The thigh side of a powered prosthetic knee swings through 120 degrees on this part, which is fixed in an aluminium head 38 mm wide with a 12.00 mm bore. Measured from the head's middle, a needle bearing without an inner ring, for a 12 mm shaft, sits on each side from 19.8 to 29.8 mm and carries up to 5 kN; a magnet holder with a 5.95 mm stem, 5 long, goes into the left end, and the part must stay within 30 mm of the middle to leave room for a sensor. 300 are needed a year, and the bearings are greased and sealed.

The needles run straight on the shaft, so its surface has to be as hard as a bearing ring, while the core should stay tough under a walking load. Case-hardened 16MnCr5 gives both. It is turned, hardened and ground to 12 mm.

It is 58 mm long, which carries the needles and ends 29 mm from the middle. The central 37 mm are ground to 12.04, a press fit in the head. Only that length is larger, so the running surfaces slide through the bore unharmed during pressing.

The 6 mm bore takes the magnet holder's stem and runs right through. It costs a sixteenth of the bending strength and leaves a modulus of 159 mm³. From the bearing's middle to the edge of the press seat is 6.3 mm, so 5 kN give 32 N m and 198 MPa, which is moderate for this steel. Chamfers of 0.4 mm lead the ends into the bearings.

The model, in OpenSCAD:

```openscad
// Knee axle.

$fn = 96;

axle_d = 12;
axle_l = 58;
axle_bore = 6;
axle_seat = 37;
axle_press = 0.04;
lead_in = 0.4;
eps = 0.01;

// A solid of revolution from [diameter, z] corners.
module turned(profile) {
    rotate_extrude()
        polygon([for (p = profile) [p[0] / 2, p[1]]]);
}

// A through bore down from z = 0, with a lead-in at each end.
module bored(d, depth) {
    turned([
        [0, eps],
        [d + 2 * lead_in, eps],
        [d + 2 * lead_in, 0],
        [d, -lead_in],
        [d, lead_in - depth],
        [d + 2 * lead_in, -depth],
        [d + 2 * lead_in, -depth - eps],
        [0, -depth - eps]
    ]);
}

module pin(d, length) {
    turned([
        [0, -length / 2],
        [d - 2 * lead_in, -length / 2],
        [d, lead_in - length / 2],
        [d, length / 2 - lead_in],
        [d - 2 * lead_in, length / 2],
        [0, length / 2]
    ]);
}

difference() {
    union() {
        pin(axle_d, axle_l);
        cylinder(d = axle_d + axle_press, h = axle_seat, center = true);  // tight in the head; the raceways pass through unharmed
    }
    translate([0, 0, axle_l / 2])
        bored(axle_bore, axle_l);
}
```
